The deck is the main plate of a four-rotor aircraft, and everything else is built on it; 10,000 are needed a year. Measured from its centre, with y to the rear, it takes M3 posts at (±15.7, -90), (±9.24, ±35.55) and (±10, 101), and M3 root screws at (±18.5, ±27.1). Two circuit boards stand on a 30.5 mm square of M3 at the centre, and a video transmitter on a 30.5 mm M3 or 20 mm M2 square at y 66. Two camera plates plug in at (±10.75, -80) with tongues 6.5 x 2.5 mm. Four arms, 7 mm thick, lie beneath it, with a 3 mm plate under their roots that ends at y ±36.5 on the centre line. Each arm brings 42 N upward from a rotor at (±162.5, ±138.5). It works outdoors in dry weather.

The deck and the plate below act as flanges 10 mm apart. Two rotors on one side bend them with 2 x 42 x 162.5 = 13.7 N m, or 1,370 N in each. Over the roots the deck keeps 33 mm of net width at the centre line, so 3 mm of 7075-T6 sees 14 MPa.

That leaves metal to remove, so the outline narrows between the screw groups and windows open along the middle. The plate is routed from sheet, which needs no die for an outline with this many small openings.

The root and board screws come from below, and nuts fixed in the deck save holding loose ones above. Their eight holes are 4.25 mm for pressed-in nuts of hardened stainless steel, the type for sheet to 90 HRB: 7075-T6 has about 87, too hard for the common steel ones. The other M3 holes are 3.2 mm. The camera plates' slots have 0.25 mm of play and round reliefs in the corners, so a square tongue goes fully home.

The part in CadQuery (millimetres):

```python
"""Deck."""

import math
import cadquery as cq

M3_CLEAR = 3.2
M2_CLEAR = 2.2
PRESS_NUT_HOLE = 4.25
DECK_T = 3
CHEEK_T = 2.5
MOTOR_X, MOTOR_Y = 162.5, 138.5
ARM_ANGLE = 36
ROOT_POST_HOLE, ROOT_NUT_HOLE = (-184.5, 6.8), (-182, -5.5)


def on_arm(x, y, sx=1, sy=1):
    """Where a point of an arm lies in the aircraft's plan."""
    c, s = math.cos(math.radians(ARM_ANGLE)), math.sin(math.radians(ARM_ANGLE))
    return sx * (MOTOR_X + x * c - y * s), sy * (MOTOR_Y + x * s + y * c)


def pair(x, y):
    return [(x, y), (-x, y)]


def four(x, y):
    return pair(x, y) + pair(x, -y)


MID_POST = on_arm(*ROOT_POST_HOLE)
FRONT_POSTS, MID_POSTS, REAR_POSTS = pair(15.7, -90), four(*MID_POST), pair(10, 101)
POSTS = FRONT_POSTS + MID_POSTS + REAR_POSTS
ROOT_NUTS = four(*on_arm(*ROOT_NUT_HOLE))
STACK_PITCH, VTX_Y = 30.5, 66
STACK = four(STACK_PITCH / 2, STACK_PITCH / 2)
VTX_SCREWS = [(x, y + VTX_Y) for x, y in STACK]
SMALL_VTX_PITCH = 20
NOSE_HALF = [(0, -101.8, 20), (7.3, -101, 1.6), (9, -103.8, 1.5), (12.6, -103.8, 3), (18, -97.5, 10), (20, -89.5, 5)]
DECK_HALF = NOSE_HALF + [(18.8, -85, 3), (16.5, -81, 4), (16.5, -39, 3), (22, -33.5, 3), (24.6, -26.5, 3), (21, -21.5, 3), (20, -11, 3), (17, -8, 3),
                         (17, 8, 3), (20, 11, 3), (21, 21.5, 3), (24.6, 26.5, 3), (22, 33.5, 3), (17, 39, 3), (19.6, 46, 4), (19.6, 52.5, 3), (14, 57, 3), (14, 74, 3),
                         (19.8, 78, 3), (19.8, 84, 3), (15.3, 87, 2), (14.6, 102, 3), (11, 105.5, 2), (6.5, 105.5, 1.5), (4.5, 101.5, 1.6)]
DECK_WINDOWS_HALF = [[(0, -79, 1.6), (4.5, -74, 2), (4.5, -65, 2), (0, -59, 1.6)], [(5.5, 85.5, 2), (6.8, 92, 2), (3, 97.5, 2)],
                     [(5, 54, 2), (5, 78, 2)], [(3.5, -30, 2), (3.5, -12, 2)], [(3.5, 12, 2), (3.5, 24, 2)]]
DECK_HOLES = [(7.5, [(0, -49)]), (2, pair(5, -56.5)), (10, [(0, 0)])]
CAMERA_W = 19  # the 19 mm camera mount
TAB_L = 6.5
TAB_PLAY = 0.25
DECK_TAB_Y = -80
SLOT_RELIEF_R = 1.3
SLOT_RELIEF_IN = 0.9
CHEEK_X = (CAMERA_W + CHEEK_T) / 2


def mirrored(half):
    """The whole outline from its +x side."""
    return half + [(-x, y, r) for x, y, r in reversed(half) if x]


def outline(corners):
    """A closed wire with straight sides and an arc at each corner."""
    path = cq.Workplane("XY")
    befores, afters = corners[-1:] + corners[:-1], corners[1:] + corners[:1]
    for i, (before, (x, y, radius), after) in enumerate(zip(befores, corners, afters)):
        at = cq.Vector(x, y)
        back, on = (cq.Vector(*before[:2]) - at).normalized(), (cq.Vector(*after[:2]) - at).normalized()
        half = back.getAngle(on) / 2
        start, end = at + back * (radius / math.tan(half)), at + on * (radius / math.tan(half))
        middle = at + (back + on).normalized() * (radius / math.sin(half) - radius)
        path = path.lineTo(start.x, start.y) if i else path.moveTo(start.x, start.y)
        path = path.threePointArc((middle.x, middle.y), (end.x, end.y))
    return path.close()


def tab_slot():
    """The slot for a cheek's tab, with a relief in each corner."""
    wide, long = CHEEK_T + TAB_PLAY, TAB_L + TAB_PLAY
    return (
        cq.Sketch()
        .rect(wide, long)
        .rarray(wide - 2 * SLOT_RELIEF_IN, long - 2 * SLOT_RELIEF_IN, 2, 2)
        .circle(SLOT_RELIEF_R)
        .reset()
        .clean()
    )


deck = outline(mirrored(DECK_HALF)).extrude(DECK_T)
for half in DECK_WINDOWS_HALF:
    deck = deck.cut(outline(mirrored(half)).extrude(DECK_T))

slot = cq.Workplane("XY").placeSketch(tab_slot()).extrude(DECK_T)
for x, y in pair(CHEEK_X, DECK_TAB_Y):
    deck = deck.cut(slot.translate((x, y, 0)))

small_vtx = [(x, y + VTX_Y) for x, y in four(SMALL_VTX_PITCH / 2, SMALL_VTX_PITCH / 2)]
for d, places in DECK_HOLES + [(M3_CLEAR, POSTS + VTX_SCREWS), (PRESS_NUT_HOLE, ROOT_NUTS + STACK), (M2_CLEAR, small_vtx)]:
    deck = deck.cut(cq.Workplane("XY").pushPoints(places).circle(d / 2).extrude(DECK_T))

result = deck
```
